- Holds 22 litres of crop spray on a drone; one person lifts it straight out by hand.
- Datum: midway between the four rotors, top face of the frame; y rearward. Six pads, 20 mm across, stand 5 mm high at (±108, −115), (±108, 5) and (±103, 168).
- A window goes down through the frame: x ±97, y −152 to 22, front corners cut by 26 mm.
- The outlet valve's bushing needs a 25 mm hole in a 3 mm wall, facing down at (0, −105), 193 mm below the datum.
- Two 8 mm lock bolts reach in to x = ±83 at y = −80, 76 mm below it.
- A threaded filler ring fits a 94 mm spout.
- A wall ahead stands at y = −223, turning back at 46° from x = ±104.
- Rotor discs, 914 mm across, centred at (±560, −550) and (±540, 550): stay 80 mm clear.
- 500 a year.

A closed vessel of this size at 500 a year suits rotational moulding: one cheap mould and no seams. HDPE resists farm chemicals. The wall is 3 mm, with 8 mm radii on the outer edges and 3 mm in the hollows, so that the powder covers them evenly.

The body rests on the pads, and a well, 190 mm wide, hangs through the window with 2 mm of play. That brings part of the liquid below the frame. The well's floor slopes to the outlet, so the well empties almost fully. Its flanks draw in toward the bottom, which helps it find the window.

Pockets 15 mm deep, 60 long and 26 high take the lock bolts, with 3 mm beyond their tips. The tank can rise only about 1 mm before they hold it.

The plan's corners are cut back to stay about 100 mm from the rotor discs. A narrow handle runs along the top. The spout leans 30° rearward, for pouring from behind. The volume must be confirmed by filling.

The model, in FreeCAD:

```python
"""Tank. Z = 0 is the floor; the brief's datum, the frame's top face, lies at Z = DECK, 483 mm up."""

import math
import FreeCAD as App
import Part
from FreeCAD import Vector

PLATE = 3.04
ARM_Z = 450  # axes of the rotor arms, above the floor
BAY = 60
CEILING = ARM_Z + BAY / 2
DECK = CEILING + PLATE
PAD = (20, 5)
TANK_FRONT, TANK_REAR, TANK_Z = -222, 243, DECK + PAD[1]
TANK_ROUND, TANK_COVE = 8, 3
TANK_WALL = 3
TANK_NOSE, CHEEK_FRONT, CHEEK_REAR = (104, TANK_FRONT), (178, -145), (178, -60)
FLANK_FRONT, FLANK_REAR = (165, -24), (165, 105)
TAIL_CORNER, TAIL = (97, 206), (32, TANK_REAR)
SHOULDER_X, SHOULDER_Y = 97, -70
SPINE_X, SPINE_Y = 85, -111
PLATFORM_X, STEP_Y = 75, (40, 72)
HANDLE_X, HANDLE_DEPTH = 14, 26
HANDLE_TOE, HANDLE_FRONT, HANDLE_REAR = -205, -82, 108
BELT_Z, BROW_Z, SHOULDER_Z = 545, 567, 632
SPINE_Z, PLATFORM_Z, HANDLE_Z = 646, 686, 707
WELL_X, WELL_FRONT, WELL_REAR = 95, -150, 20
WELL_CORNER = 25
SUMP_Z, SUMP_RISE, SUMP_FLAT = 290, 25, 35
OUTLET_Y, OUTLET_BORE = -105, 25
WELL_WAIST, WELL_TAPER = 380, 10  # below this height each flank draws in by so much
CATCH_Y, CATCH_Z, CATCH_SIZE = -80, 402, (15, 60, 26)  # pockets for the latches
NECK_Y, NECK_Z, NECK_TILT = 183, 657, 30
SPOUT_D, SPOUT_HEIGHT = 94, 16


def sin(degrees):
    return math.sin(math.radians(degrees))


def cos(degrees):
    return math.cos(math.radians(degrees))


NECK = App.Placement(Vector(0, NECK_Y, NECK_Z), App.Rotation(Vector(1, 0, 0), -NECK_TILT))


def upright(a, b):
    """A facet that stands on the line a-b of the plan."""
    return (*a, 0), (*b, 0), (*a, 1)


def ramp(a, b):
    """A facet on the line a-b (y, z) of the side view."""
    return (0, *a), (0, *b), (1, *a)


def bevel(a, b):
    """A facet on the line a-b (x, z) of the front view."""
    return (a[0], 0, a[1]), (b[0], 0, b[1]), (a[0], 1, a[1])


def faceted(half_width, y, z, facets):
    """A block with its facets cut from both sides, smaller all round by the tank's edge radius."""
    block = Part.makeBox(
        2 * (half_width - TANK_ROUND), y[1] - y[0] - 2 * TANK_ROUND, z[1] - z[0] - 2 * TANK_ROUND,
        Vector(TANK_ROUND - half_width, y[0] + TANK_ROUND, z[0] + TANK_ROUND))
    size = 2000
    for facet in facets:
        for side in (1, -1):
            a, b, c = [Vector(side * p[0], p[1], p[2]) for p in facet]
            out = (b - a).cross(c - a).normalize()
            if out.dot(a - block.CenterOfMass) < 0:
                out = out * -1
            waste = Part.makeBox(size, size, size, Vector(-size / 2, -size / 2, 0))
            waste.Placement = App.Placement(a - out * TANK_ROUND, App.Rotation(Vector(0, 0, 1), out)) * waste.Placement
            block = block.cut(waste).Solids[0]
            if abs(out.x) < 1e-9:
                break
    return block


def tank_facets():
    roof = bevel((CHEEK_FRONT[0], BELT_Z), (SHOULDER_X, SHOULDER_Z))
    corner = (SHOULDER_X, SHOULDER_Y, SHOULDER_Z), (*CHEEK_FRONT, BELT_Z), (*TANK_NOSE, BROW_Z)
    tail = [upright(FLANK_REAR, TAIL_CORNER), upright(TAIL_CORNER, TAIL)]
    neck_seat = ramp((NECK_Y, NECK_Z), (NECK_Y + cos(NECK_TILT), NECK_Z - sin(NECK_TILT)))
    handle_top = (HANDLE_FRONT, HANDLE_Z)
    blocks = [
        # cheeks, then flanks and tail
        faceted(CHEEK_FRONT[0], (TANK_FRONT, 10), (TANK_Z, SHOULDER_Z), [
            roof, corner, upright(TANK_NOSE, CHEEK_FRONT), upright(CHEEK_REAR, FLANK_FRONT), ramp((SHOULDER_Y, SHOULDER_Z), (TANK_FRONT, BROW_Z))]),
        faceted(FLANK_REAR[0], (SHOULDER_Y + 10, TANK_REAR), (TANK_Z, SHOULDER_Z), [roof, *tail, neck_seat]),
        # spine, and the platform that carries the neck
        faceted(SHOULDER_X, (TANK_FRONT, NECK_Y - 10), (BELT_Z, SPINE_Z), [
            bevel((SPINE_X, SPINE_Z), (SHOULDER_X, SHOULDER_Z - 20)), ramp((SPINE_Y, SPINE_Z), (TANK_FRONT, BROW_Z + 6))]),
        faceted(SPINE_X + 7, (STEP_Y[0] - 10, TANK_REAR), (BROW_Z, PLATFORM_Z), [
            bevel((PLATFORM_X, PLATFORM_Z), (SPINE_X - 2, SPINE_Z)), ramp((STEP_Y[0], SPINE_Z), (STEP_Y[1], PLATFORM_Z)), neck_seat, *tail]),
        # handle: front foot, grip, rear foot
        faceted(HANDLE_X + 10, (HANDLE_TOE - 7, HANDLE_FRONT + 27), (BROW_Z, HANDLE_Z), [
            ramp(handle_top, (HANDLE_TOE, BROW_Z + 19)), bevel((HANDLE_X, HANDLE_Z - TANK_ROUND), (HANDLE_X + 8, SPINE_Z)),
            upright((HANDLE_X + 8, SPINE_Y - 10), (HANDLE_X - 5, HANDLE_TOE - 7))]),
        faceted(HANDLE_X - 1, (HANDLE_FRONT + 5, STEP_Y[1] + 10), (HANDLE_Z - HANDLE_DEPTH, HANDLE_Z - 1), []),
        faceted(HANDLE_X, (STEP_Y[0] + 20, HANDLE_REAR + 44), (SPINE_Z, HANDLE_Z),
                [ramp((HANDLE_REAR, HANDLE_Z), (HANDLE_REAR + 22, PLATFORM_Z))]),
        # well and sump
        faceted(WELL_X, (WELL_FRONT, WELL_REAR), (SUMP_Z, BELT_Z), [
            bevel((WELL_X, WELL_WAIST), (WELL_X - WELL_TAPER, SUMP_Z)), bevel((WELL_X, SUMP_Z + SUMP_RISE), (SUMP_FLAT, SUMP_Z)),
            upright((WELL_X, WELL_FRONT + WELL_CORNER), (WELL_X - WELL_CORNER, WELL_FRONT)),
            ramp((WELL_REAR, SUMP_Z + SUMP_RISE), (OUTLET_Y + SUMP_FLAT, SUMP_Z))]),
    ]
    core = blocks[0]
    for block in blocks[1:]:
        core = core.fuse(block).removeSplitter()
    depth, length, height = CATCH_SIZE
    for side in (1, -1):
        core = core.cut(Part.makeBox(
            2 * depth, length + 2 * TANK_ROUND, height + 2 * TANK_ROUND,
            Vector(side * (WELL_X - TANK_ROUND) - depth, CATCH_Y - length / 2 - TANK_ROUND, CATCH_Z - TANK_ROUND)))
    return core.removeSplitter().Solids[0]


def creases(solid, least=15):
    """The hollow edges at which two faces meet by more than this angle."""
    hollow = []
    for edge in solid.Edges:
        if edge.Degenerated:
            continue
        middle = edge.valueAt(edge.getParameterByLength(edge.Length / 2))
        n = [face.normalAt(*face.Surface.parameter(middle)) for face in solid.ancestorsOfType(edge, Part.Face)]
        if math.degrees(n[0].getAngle(n[-1])) > least:
            if solid.isInside(middle + (n[0] - n[-1]).normalize() * 0.05, 1e-6, False):
                hollow.append(edge)
    return hollow


def tank_body(core, inset=0, spout=SPOUT_HEIGHT):
    """The tank as one solid; with inset, the room inside it."""
    body = core.makeOffsetShape(TANK_ROUND - inset, 1e-4, inter=True, join=0).Solids[0]
    neck = Part.makeCylinder(SPOUT_D / 2 - inset, 20 + spout, Vector(0, 0, -20))
    body = body.fuse(neck.transformed(NECK.toMatrix())).removeSplitter().Solids[0]
    return body.makeFillet(TANK_COVE + inset, creases(body))


core = tank_facets()
tank = tank_body(core).cut(tank_body(core, TANK_WALL, SPOUT_HEIGHT + 1))
outlet = Part.makeCylinder(OUTLET_BORE / 2, 4 * TANK_WALL, Vector(0, OUTLET_Y, SUMP_Z - 2 * TANK_WALL))

result = tank.cut(outlet)
Part.show(result)
```
